A block 22 mm high must be held on an air cylinder's port, with air at 8 bar passing between the two. Heights are from the port's face. The port is threaded G1/4 from 1.25 mm to 13.75 mm below it. The block has a 13.5 mm hole through its 4 mm floor, then a 16 mm bore up to its top, and a side passage enters that bore between 7 and 12 mm. A valve covers the top, so nothing may stand above 22 mm and no air may escape there. Air under the block lifts it with up to 250 N. The passage should be no tighter than a 4.5 mm hole.

A single turned piece can be both fastener and pipe. Free-cutting brass C360 suits the turning, cross-drilling and broaching, and nickel plating protects it.

The 15.9 mm head rests on the block's floor and ends 21.5 mm up, 0.5 mm below the valve. The G1/4 shank reaches 10 mm below the port's face. At 8 Nm it clamps with about 8 / (0.2 × 0.0132) = 3 kN, twelve times the lift. The weakest stretched section, at the thread relief, has 65 mm² and sees 46 MPa.

Air rises through a 6.5 mm bore and leaves by a 5 mm cross hole, centred on the side passage at 9.5 mm. A 12 mm waist around it lets air reach the passage wherever the thread stops. Above the waist an O-ring seals the 16 mm bore. A 6.1 mm hexagon socket, 4 mm deep, stays clear of the air bore.

The part in FreeCAD (millimetres):

```python
"""Hollow bolt, head up. Its z = 0 is the underside of the head, 4 mm above the port's face."""

import FreeCAD as App
import Part
from FreeCAD import Vector
from math import cos, pi, radians, sin, tan

PX = Vector(1, 0, 0)
PZ = Vector(0, 0, 1)
NZ = Vector(0, 0, -1)

G14 = 13.16
GROOVE = 2
BORE = 40
KEY = 6.1
KEY_L = 4
BOLT_BORE = 16
BOLT_HEAD, BOLT_SHANK, BOLT_RING, BOLT_ROOT, WAIST = 17.5, 14, 13.5, 13.4, (12, 2, 9)
BOLT_LINE = [(11.2, -BOLT_SHANK), (G14, 1 - BOLT_SHANK), (G14, 0), (BOLT_BORE - 0.1, 0), (BOLT_BORE - 0.1, BOLT_HEAD)]
BOLT_GROOVES = [(11.2, -3, 0), WAIST, (BOLT_ROOT, BOLT_RING - GROOVE / 2, BOLT_RING + GROOVE / 2)]


def spin(line):
    """Revolves (diameter, z) points, closed to the axis."""
    line = [(0, line[0][1]), *line, (0, line[-1][1])]
    points = [Vector(d / 2, 0, z) for d, z in line]
    section = Part.Face(Part.makePolygon(points + points[:1]))
    return section.revolve(Vector(0, 0, 0), PZ, 360)


def sleeve(inner, outer, z0, z1):
    base = Vector(0, 0, z0)
    return Part.makeCylinder(outer / 2, z1 - z0, base).cut(Part.makeCylinder(inner / 2, z1 - z0, base))


def drill(at, way, d, depth, point=140):
    """A hole: its mouth, its way, and size and depth at full diameter."""
    tip = d / 2 * tan(radians(90 - point / 2))
    shank = Part.makeCylinder(d / 2, depth, at, way)
    return shank.fuse(Part.makeCone(d / 2, 0, tip, at + way * depth, way))


def hexagon(flats, z0, z1):
    """A socket."""
    r = flats / 2 / cos(pi / 6)
    points = [Vector(r * cos(i * pi / 3), r * sin(i * pi / 3), z0) for i in range(6)]
    return Part.Face(Part.makePolygon(points + points[:1])).extrude(Vector(0, 0, z1 - z0))


bolt = spin(BOLT_LINE)
for root, z0, z1 in BOLT_GROOVES:
    bolt = bolt.cut(sleeve(root, BORE + 1, z0, z1))
bolt = bolt.removeSplitter()

# air way
bolt = bolt.cut(drill(Vector(0, 0, -BOLT_SHANK), PZ, 6.5, BOLT_SHANK + 8.5))
# socket pilot
bolt = bolt.cut(drill(Vector(0, 0, BOLT_HEAD), NZ, KEY, KEY_L + 1))
# cross hole, right through the waist
bolt = bolt.cut(Part.makeCylinder(5 / 2, WAIST[0] + 4, Vector(-WAIST[0] / 2 - 2, 0, 5.5), PX))

bolt = bolt.cut(hexagon(KEY, BOLT_HEAD - KEY_L, BOLT_HEAD))

result = bolt.removeSplitter()
Part.show(result)
```
